We need a filler cap for a drone's 35 L spray tank, opened and shut many times a day with wet gloves. 500 a year.

The tank's neck ends in a polyethylene ring with a male M165 x 4 thread and a 148 mm bore. From its top sealing face, the thread starts 5 mm down and ends 18 mm down. Above the thread is a plain lip, 160 mm across; below it the neck goes on plain for another 5 mm, no wider than 165 mm. A sponge rubber gasket, 161 x 149 mm and 4 mm thick, lies on that face and seals when squeezed to 2.8 mm, with about 120 N. It should stay in the cap when the cap is off.

A breather valve with an M12 x 1 thread, 6 mm long, sits in the middle and lets air in as the tank empties. Liquid splashes against the cap from inside. Chemicals and sun are constant.

Polypropylene resists the chemicals, black pigment shields it from the sun, and a cap of this width moulds well with a 3 mm roof. At 500 a year I don't want a mould that unscrews itself, so the cap is moulded plain and its thread is cut on the lathe.

The skirt reaches 19.2 mm below the sealing face and engages about 12 mm of thread, three turns. Its mouth is bored plain to 166.6 mm for 2 mm, so the cap drops over the neck before the thread catches. Above the thread the bore is about 160.4 mm. That alone doesn't keep a 161 mm gasket in: 0.6 mm on so soft a ring grips with only about 0.1 N, and a gasket that sticks to the wet neck stays behind. So the cap has a groove right under the roof, 164 mm across and 4 mm high, turned along with the thread. The bore below the groove holds the gasket with a ledge 1.8 mm wide. For this the gasket must be wider, and I ask its designer for 164 x 149 mm; the neck squeezes no more of it than before, so it still seals with about 120 N.

The roof rises 7 mm as a dome, which stiffens it. A central boss is tapped for the breather. Eight ribs run over the shoulder and down the skirt, to 188 mm across, and give gloves a grip.

The part in FreeCAD (millimetres):

```python
"""Tank cap. M165 x 4 thread, with ribs to turn it by and a boss for the vent (M12 x 1)."""

import math
import FreeCAD as App
import Part
from FreeCAD import Vector

NECK_D = 165
NECK_CORE = 160.6
NECK_LIP = 4
LID_D, LID_SKIRT, LID_RIBS, LID_RIB_H, LID_MOUTH = 182, 22, 8, 9, (166.6, 2)  # the mouth is bored plain, to pass over the neck
SPONGE_T = 4
SPONGE_SQUEEZE = 1.2
LID_GROOVE_D = 164  # the gasket lies in a groove under the roof, and the ledge below keeps it in the cap
Z = Vector(0, 0, 1)


def tan(degrees):
    return math.tan(math.radians(degrees))


def outline(points, radius=0):
    """A closed outline; a third number rounds that corner, radius rounds all."""
    corners = []
    for i, p in enumerate(points):
        at = Vector(p[0], p[1], 0)
        r = p[2] if len(p) > 2 else radius
        if not r:
            corners.append((at, None, at))
            continue
        before, after = points[i - 1], points[(i + 1) % len(points)]
        a = (Vector(before[0], before[1], 0) - at).normalize()
        b = (Vector(after[0], after[1], 0) - at).normalize()
        half = a.getAngle(b) / 2
        inward = (a + b).normalize()
        reach = r / math.tan(half)
        corners.append((at + a * reach, at + inward * (r / math.sin(half) - r), at + b * reach))
    edges = []
    for i, (start, middle, end) in enumerate(corners):
        if middle is not None:
            edges.append(Part.Arc(start, middle, end).toShape())
        edges.append(Part.LineSegment(end, corners[(i + 1) % len(corners)][0]).toShape())
    return Part.Wire(edges)


def prism(x1, x2, width, start, end, radius, taper):
    """A rounded bar along x, extruded from start up to end, narrowing by taper."""
    wires = []
    for z, inset in ((start, 0), (end, (end - start) * tan(taper))):
        a, b, w = x1 + inset, x2 - inset, width / 2 - inset
        wire = outline([(a, -w), (b, -w), (b, w), (a, w)], radius - inset)
        wires.append(wire.translated(Vector(0, 0, z)))
    return Part.makeLoft(wires, True, True)


def turned(points):
    """A section (radius, z) revolved about z."""
    section = Part.Face(outline(points)).rotated(Vector(0, 0, 0), Vector(1, 0, 0), 90)
    return section.revolve(Vector(0, 0, 0), Z, 360)


LID_ROOF = SPONGE_T - SPONGE_SQUEEZE
LID_DOME, VENT_D, VENT_BOSS = 7, 12, 6
LID_RIM, LID_THREAD_END = LID_ROOF - LID_SKIRT, 0.4 - NECK_LIP

machined = True

r, core, top = NECK_D / 2, NECK_CORE / 2, LID_ROOF + 3
cap = turned([
    (5.3, top + LID_DOME - VENT_BOSS), (9, top + LID_DOME - VENT_BOSS),
    (9.5, LID_ROOF + LID_DOME), (56, LID_ROOF + LID_DOME),
    (62, LID_ROOF), (core - 0.1, LID_ROOF),
    (core + 0.08, LID_RIM + LID_MOUTH[1]), (LID_MOUTH[0] / 2, LID_RIM + LID_MOUTH[1]),
    (LID_MOUTH[0] / 2 + 0.3, LID_RIM), (LID_D / 2 - 2, LID_RIM),
    (LID_D / 2 - 2.2, LID_RIM + 3), (r + 3, LID_RIM + 3.5),
    (r + 2.4, top, 2), (63.5, top),
    (57.5, top + LID_DOME), (5.2, top + LID_DOME),
])

inside = turned([(0, -LID_SKIRT), (r + 1, -LID_SKIRT), (r + 1, top - 1), (62.5, top - 1), (56.5, top + LID_DOME - 1), (0, top + LID_DOME - 1)])
bar = prism(30, LID_D / 2 + 3, 3.6, LID_RIM, top + LID_RIB_H + 3, radius=1.2, taper=0.8)
ribs = []
for k in range(LID_RIBS):
    rib = bar.rotated(Vector(0, 0, 0), Z, 360 * (k + 0.5) / LID_RIBS)
    ribs.append(rib.cut(inside))
cap = cap.multiFuse(ribs).removeSplitter()

if machined:
    cap = cap.cut(Part.makeCylinder(r, LID_THREAD_END - LID_RIM, Vector(0, 0, LID_RIM)))
    cap = cap.cut(Part.makeCylinder(LID_GROOVE_D / 2, SPONGE_T, Vector(0, 0, LID_ROOF - SPONGE_T)))
    # threads are plain, at the major diameter
    cap = cap.cut(Part.makeCylinder(VENT_D / 2, VENT_BOSS + 2, Vector(0, 0, top + LID_DOME), -Z))
    cap = cap.removeSplitter()

result = cap
Part.show(result)
```
